Twenty a year are needed, two in each robot, to hold down a battery that a caretaker can change.

The battery weighs 2.6 kg. It is 181 mm wide and 77 high, and slides in and out lengthwise under both pieces, which stay in place. Other parts stop it lengthwise.

From the middle of the battery's underside, the floor on which each piece stands is at height 0. It has an M5 thread 106 to each side, reached from above.

When the robot is laid upside down for service, the battery's whole 26 N hang on the two pieces. They must also keep it from shifting sideways.

The battery has to slide, so the strap is a fixed bridge and not a clamp. It is a hat section, 182 mm wide and 77.5 high inside, which leaves 0.5 mm at each side and above.

I cut a 20 mm strip from 1.5 mm aluminium 5052-H32 and make four bends, the feet first. This alloy takes the tight 1.5 mm inside radius. Upside down, each strap carries 13 N spread over its top: 13 × 182/8 = 296 N mm on a section of 7.5 mm³, or about 39 MPa.

The feet turn outward, with one 5.5 mm hole each over the threads, so a hex key reaches both screws beside the battery. The upright legs hold the battery sideways.

CAD program (build123d, mm):

```python
"""Battery strap. A hat section; the origin is midway between its feet."""

import math
from build123d import *

PANEL_T = 1.5
CLEAR = {2: 2.4, 3: 3.4, 4: 4.5, 5: 5.5, 8: 8.4}
BATTERY = (167, 181, 77)
PAD_W = 20
BATTERY_PLAY = 0.5
STRAP_FOOT = 22
STRAP_Y = 106
HEAD = (Align.CENTER, Align.CENTER, Align.MAX)
ADD = Mode.ADD
CUT = Mode.SUBTRACT


def sin(angle):
    return math.sin(math.radians(angle))


def cos(angle):
    return math.cos(math.radians(angle))


def above(points, z):
    return [Pos(x, y, z) for x, y in points]


def block(x0, x1, y0, y1, z0, z1, mode=ADD):
    with Locations(((x0 + x1) / 2, (y0 + y1) / 2, (z0 + z1) / 2)):
        Box(abs(x1 - x0), abs(y1 - y0), abs(z1 - z0), mode=mode)


def holes(d, places, depth, out=1):
    """Holes that run down the z of each place, from a little outside it."""
    with Locations(*[place * Pos(0, 0, out) for place in places]):
        Cylinder(d / 2, depth + out, align=HEAD, mode=CUT)


def flange(root, t, r, angle, length, y0, y1):
    """A bend and its leg. root lies on the sheet's face where the bend starts: x over the edge, z the way it folds."""
    arc = lambda radius, a, run=0: (radius * sin(a) + run * cos(a), r - radius * cos(a) + run * sin(a))
    with BuildSketch(Plane(root * Pos(0, y1, 0) * Plane.XZ.location)) as section:
        with BuildLine():
            for radius in (r, r + t):
                ThreePointArc(arc(radius, 0), arc(radius, angle / 2), arc(radius, angle))
            Line(arc(r, 0), arc(r + t, 0))
            Polyline(arc(r, angle), arc(r, angle, length), arc(r + t, angle, length), arc(r + t, angle))
        make_face()
    extrude(section.sketch, amount=y1 - y0, dir=Plane(root).y_dir * -1)


inside, height, r = BATTERY[1] / 2 + BATTERY_PLAY, BATTERY[2] + BATTERY_PLAY, PANEL_T
with BuildPart() as strap:
    block(-inside + r, inside - r, -PAD_W / 2, PAD_W / 2, height, height + PANEL_T)
    for turn in (0, 180):
        flange(Rot(0, 0, turn) * Pos(inside - r, 0, height) * Rot(180, 0, 0), PANEL_T, r, 90, height - 2 * r - PANEL_T, -PAD_W / 2, PAD_W / 2)
        flange(Rot(0, 0, turn) * Pos(inside + PANEL_T, 0, r + PANEL_T) * Rot(0, 90, 0), PANEL_T, r, 90, STRAP_FOOT, -PAD_W / 2, PAD_W / 2)
    holes(CLEAR[5], above([(-STRAP_Y, 0), (STRAP_Y, 0)], PANEL_T), PANEL_T)

result = strap.part
```
